- Job: holds the outer ring of a swivel bearing on top of an oil-filled indexer housing. 40 a year.
- Datum: swivel axis; z = 0 on the housing's top face.
- Housing: register bore 228, 12 deep; six M8 threads on radius 128 from 0°; 8 mm dowel hole at (0, -126). Oil mist may not leak out here.
- Bearing: 180 outside, 25 high, lower face at z = 6. It takes grease at mid-height, at 45°.
- A clamp ring, 236 outside and 10 thick, presses on the bearing with six M6 screws on radius 98, from 30°.
- A turning hub of 130 passes through. A dial of 210 turns above, its underside at z = 44.
- A stop block hangs below, its top at z = -11, along 225°: two M10 screws 90 out and 30 to each side, a 10 mm dowel 95 out. It takes 3.9 kN sideways.
- Load: 150 kg and about 200 N m of tilt.

The bearing needs a round, stiff seat that is concentric with the housing, so this is a turned ring of C45. Starting from a rolled ring saves boring out a solid disc.

A foot of 227.85 enters the register for 11 mm. A groove in it, 4 wide and 223.2 across at its floor, takes a 3 mm O-ring. The cord has 2.4 mm of room and is squeezed by a fifth.

The bearing sits in a bore of 180 on a shoulder with a 164 opening, which clears the hub. The seat is 24.8 deep for a bearing of 25, so the clamp ring presses on the bearing and not on the ring's step. A recess of 236 centres the clamp ring, whose top ends flush at 41, 3 mm under the dial.

The M8 heads are sunk by 11 mm. The stop block's threads enter from below and end under the level of the bearing seat. A radial M6 hole at 45° leads grease to the bearing.

CAD program (build123d, mm):

```python
"""Bearing ring."""

from collections import namedtuple
from math import cos, radians, sin, tan
from build123d import *

LEAD_IN = 0.5
NIP = 0.2  # left open between the clamp ring and the step under it, so that the screws clamp the bearing
UP = (0, 0, 1)
DOWN = (0, 0, -1)
SIDES = (-1, 1)
PITCH = {3: 0.5, 4: 0.7, 5: 0.8, 6: 1, 8: 1.25, 10: 1.5, 12: 1.75, 20: 2.5, 24: 3}  # ISO 261
CORE = {3: 2.5, 4: 3.3, 5: 4.2, 6: 5, 8: 6.8, 10: 8.5, 12: 10.2, 20: 17.5, 24: 21}
CLEAR = {3: 3.4, 4: 4.5, 5: 5.5, 6: 6.6, 8: 9, 10: 11, 12: 13.5}  # ISO 273
COUNTERBORE = {3: 6.5, 4: 8, 5: 10, 6: 11, 8: 14, 10: 18, 12: 20}


def polar(r, angle, z=0):
    return (r * cos(radians(angle)), r * sin(radians(angle)), z)


def circle_of(r, count, start=0):
    return [polar(r, start + 360 * k / count)[:2] for k in range(count)]


def level(points, z):
    return [(x, y, z) for x, y in points]


def step(point, angle, along, left=0):
    """The point that lies so far along a heading, and so far to its left."""
    c, s = cos(radians(angle)), sin(radians(angle))
    return (point[0] + along * c - left * s, point[1] + along * s + left * c)


HOUSING_H = 149
REGISTER_D = 228
REGISTER_H = 12
STOP_TURN = 225
STOP_SCREWS = [(90, s * 30) for s in SIDES]
STOP_DOWEL = (95, 0)
RING_GREASE = 45
RING_D, RING_H, RING_SCREWS, RING_PIN = 278, 41, circle_of(128, 6), (0, -126)
CLAMP_D, CLAMP_H, CLAMP_SCREWS = 236, 10, circle_of(98, 6, 30)
SLEW = (120, 180, 25)  # crossed-roller ring RB12025
SLEW_Z = HOUSING_H + RING_H - CLAMP_H - SLEW[2]
Bore = namedtuple("Bore", "kind d at along depth pitch")
Turned = namedtuple("Turned", "outside inside grooves", defaults=((), ()))  # each a list of (diameter, from z, to z)


def holes(kind, d, points, along, depth=0, pitch=None):
    """Rows of a hole table. Kinds: clear, blind, seat (flat bottom), sink, point (of a drill), tap, tap through, ream, ream through, bore."""
    return [Bore(kind, d, tuple(at), tuple(along), depth, pitch or PITCH.get(d)) for at in points]


def counterbored(size, points, along, thickness, sink):
    return holes("clear", CLEAR[size], points, along, thickness) + holes("seat", COUNTERBORE[size], points, along, sink)


def core_of(hole):
    """The drill that goes before the tap: its diameter and depth."""
    return (CORE[hole.d] if hole.pitch == PITCH.get(hole.d) else hole.d - hole.pitch), hole.depth + 2 * hole.pitch


def seated(at, along):
    """The place of a screw or hole that enters at a point and runs along a direction."""
    return Plane(origin=at, z_dir=-Vector(along)).location


def drill(table):
    hang = dict(align=(Align.CENTER, Align.CENTER, Align.MAX), mode=Mode.SUBTRACT)
    patterns = {}
    for hole in table:
        patterns.setdefault(hole._replace(at=None, along=None), []).append(seated(hole.at, hole.along))
    for hole, places in patterns.items():
        with Locations(*places):
            if hole.kind in ("sink", "point"):
                Cone(0, hole.d / 2, hole.d / 2 / tan(radians(45 if hole.kind == "sink" else 59)), **hang)
                continue
            Cylinder(hole.d / 2, hole.depth, **hang)
            if hole.kind == "tap":
                Cylinder(core_of(hole)[0] / 2, core_of(hole)[1], **hang)
            if hole.kind in ("ream", "ream through", "bore"):
                Cone(hole.d / 2 - LEAD_IN, hole.d / 2 + LEAD_IN, 2 * LEAD_IN, **hang)


def contour(steps, outward):
    """(radius, z) along a row of diameters from the bottom up, with a chamfer at each edge that stands out. A pair of diameters is a cone."""
    points = []
    for k, (d, z0, z1) in enumerate(steps):
        if isinstance(d, tuple):
            points += [(d[0] / 2, z0), (d[1] / 2, z1)]
            continue
        for z, way, beside in ((z0, 1, steps[k - 1][0] if k else None), (z1, -1, steps[k + 1][0] if k + 1 < len(steps) else None)):
            proud = d and not isinstance(beside, tuple) and (beside is None or (d - beside) * outward > 3 * LEAD_IN)
            points += [(d / 2 - outward * LEAD_IN, z), (d / 2, z + way * LEAD_IN)][::way] if proud else [(d / 2, z)]
    return [p for k, p in enumerate(points) if not k or p != points[k - 1]]


def turn(section):
    bottom, top = section.outside[0][1], section.outside[-1][2]
    with BuildSketch(Plane.XZ) as half:
        Polygon(*contour(section.outside, 1), *contour(section.inside or [(0, bottom, top)], -1)[::-1], align=None)
        for d, z0, z1 in section.grooves:
            panel((d / 2, 200), (z0, z1), mode=Mode.SUBTRACT)
    revolve(half.sketch, Axis.Z)


def panel(x, y, radius=0, mode=Mode.ADD):
    """A rectangle from x[0] to x[1] and y[0] to y[1]."""
    with Locations((sum(x) / 2, sum(y) / 2)):
        size = abs(x[1] - x[0]), abs(y[1] - y[0])
        RectangleRounded(*size, radius, mode=mode) if radius else Rectangle(*size, mode=mode)


RING_STEP, RING_FOOT = RING_H - CLAMP_H - NIP, 1 - REGISTER_H
RING_NIPPLE = polar(RING_D / 2, RING_GREASE, SLEW_Z - HOUSING_H + SLEW[2] / 2)
BEARING_RING = Turned([(REGISTER_D - 0.15, RING_FOOT, 0), (RING_D, 0, RING_H)],
                      [(164, RING_FOOT, SLEW_Z - HOUSING_H), (SLEW[1], SLEW_Z - HOUSING_H, RING_STEP), (CLAMP_D, RING_STEP, RING_H)],
                      [(223.2, -7.5, -3.5)])
RING_HOLES = [*counterbored(8, level(RING_SCREWS, RING_H), DOWN, RING_H, 11), *holes("ream through", 8, [(*RING_PIN, RING_H)], DOWN, RING_H),
              *holes("tap", 6, level(CLAMP_SCREWS, RING_STEP), DOWN, 13),
              *holes("tap", 10, level([step((0, 0), STOP_TURN, *p) for p in STOP_SCREWS], RING_FOOT), UP, 12),
              *holes("ream", 10, [(*step((0, 0), STOP_TURN, *STOP_DOWEL), RING_FOOT)], UP, 12),
              *holes("tap", 6, [RING_NIPPLE], polar(-1, RING_GREASE), 7), *holes("clear", CORE[6], [RING_NIPPLE], polar(-1, RING_GREASE), (RING_D - SLEW[1]) / 2 + NIP)]
section = BEARING_RING
table = RING_HOLES

with BuildPart() as piece:
    turn(section)
    drill(table)

result = piece.part
```
